A sprung push button releases a toy car's battery. The button and its spring go into their channel from below, and this part closes it. Datum: the button's axis, with x 0 at its inner end when released; x outward, z up.

- Mounting face: z −2.5, from x −11 to the outer wall at x 16.5, and 21 mm wide. Two 1.6 mm pilot holes, 5.2 deep, at x 5, y ±8.
- Button: slides on this part; 10 mm wide, underside at z −2.4.
- Channel: 10.4 mm wide, with its roof at z 2.6; runs 6 mm inward of the button, because the button needs that to enter.
- In use the button must stop after 2.2 mm. A thumb may push with 30 N.
- Spring: 3.8 mm across, on the axis, from x −9 to 0.
- Battery hook: comes down at x 5 to 9.6, y ±2.5, as far as z −2.5.
- 20 a year.

The channel has to be long for assembly and short in use. Two posts on this plate settle that: once it is screwed on, they fill the spare length and stop the button at x −2.2.

The posts stand 4.6 mm apart, either side of the spring. Each is 3.6 mm long, 2.7 mm wide and 4.5 mm high. With 15 N on each at half height, the root sees about 6 MPa, which PA12 bears easily. Printing makes plate and posts together.

The plate is 1.8 mm thick, 27.3 mm long and 21 mm wide, and stops 0.2 mm short of the outer wall. The released button's underside lies 0.1 mm above it.

The hook's tip comes down level with the plate's upper face. A window of 5.6 x 6 mm lets it pass, so a slightly long hook can't hold the battery up. Two 2.3 mm holes take tapping screws.

The part in FreeCAD (millimetres):

```python
"""Latch keeper, in the car's coordinates: the brief's datum lies at (35, 14.7, 48.9), and the axes point the same way."""

import FreeCAD as App
import Part
from FreeCAD import Vector

HALF_W = 53.5
SILL = 41.5
WALL = 2
GAP = 0.2  # round printed pieces
LATCH_Y = 14.7
LATCH_Z = 48.9
LATCH_TRAVEL = 2.2
SLIDER_X, SLIDER_HALF, HOOK_X, LATCH_SPRING_X, LATCH_ENTRY = 35, 5, (42, 44.6), 26, 6
KEEPER_Z, KEEPER_T, KEEPER_SCREWS = 46.4, 1.8, [(40, LATCH_Y - 8), (40, LATCH_Y + 8)]
CLEAR_D = 2.3
SIDES = (1, -1)


def block(x, y, z):
    """A box between two values on each axis."""
    return Part.makeBox(abs(x[1] - x[0]), abs(y[1] - y[0]), abs(z[1] - z[0]), Vector(min(x), min(y), min(z)))


def about(middle, size):
    return middle - size / 2, middle + size / 2


keeper = block((LATCH_SPRING_X - WALL, HALF_W - WALL - GAP), about(LATCH_Y, 21), (KEEPER_Z - KEEPER_T, KEEPER_Z))
for side in SIDES:  # the button's inner stops
    keeper = keeper.fuse(block((SLIDER_X - LATCH_ENTRY + GAP, SLIDER_X - LATCH_TRAVEL), (LATCH_Y + side * 2.3, LATCH_Y + side * SLIDER_HALF), (KEEPER_Z, LATCH_Z + 2)))
keeper = keeper.cut(block((HOOK_X[0] - 2.5, HOOK_X[1] + 0.5), about(LATCH_Y, 6), (SILL, KEEPER_Z)))  # room under the hook
for x, y in KEEPER_SCREWS:
    keeper = keeper.cut(Part.makeCylinder(CLEAR_D / 2, KEEPER_Z - SILL, Vector(x, y, SILL)))

result = keeper.removeSplitter()
Part.show(result)
```
